A fine hairspring keeps the play out of a gauge's gears. This ring fixes the spring's inner end to the pinion shaft. The datum is a shoulder on the shaft; measure rearward from it.

- The shaft's seat is 1.52 mm across and the shoulder 2 mm.
- A fixed plate lies behind, never nearer than 1.35 mm to the shoulder.
- The spring is bronze strip, 0.05 mm thick and 0.2 mm wide, with its mid-plane 0.4 mm behind the shoulder.
- Its innermost coil has a radius of 2.3 mm. From there the end turns inward, parallel to a radius and 0.15 mm beside it, and stops 1.55 mm from the axis.
- The ring must hold spring and shaft against 0.013 N mm, without solder heat near the coils, and must not touch the coil.
- 50,000 a year.

The strip is too fine to screw or clamp, and heat is ruled out, so the ring itself closes on it. Brass C260 is soft enough to be staked, and can be stamped from strip.

The blank has an open notch in its rim, 0.5 mm deep. The spring's end lies in it for about 0.45 mm, and punches then stake the notch shut from both faces. What remains is a pocket of the strip's own size, 0.05 x 0.2 mm. Behind it, 0.75 mm of brass is left to the bore.

At 4 mm across, the ring clears the inner coil by about 0.27 mm. At 0.8 mm thick it puts the spring in its middle when it sits against the shoulder, and keeps 0.55 mm from the plate. The bore is reamed to 1.5 mm, so it presses on with 0.02 mm of grip, ample for so small a torque.

The model, in CadQuery:

```python
"""Collet, from its rear face at z = 0; its front face, at z = COLLET_T, sits against the shaft's shoulder.
Its notch is staked shut from both faces, round the hairspring's tang."""

import cadquery as cq

COLLET_D = 4
COLLET_BORE = 1.5
COLLET_T = 0.8
NOTCH_DEPTH = 0.5
HAIR_T = 0.05
HAIR_H = 0.2
TANG_R = 0.15


notch = (
    cq.Workplane("XY")
    .box(2 * NOTCH_DEPTH, HAIR_T, HAIR_H)
    .translate((COLLET_D / 2, -TANG_R, COLLET_T / 2))
)

collet = (
    cq.Workplane("XY")
    .circle(COLLET_D / 2)
    .circle(COLLET_BORE / 2)
    .extrude(COLLET_T)
    .cut(notch)
)

result = collet
```
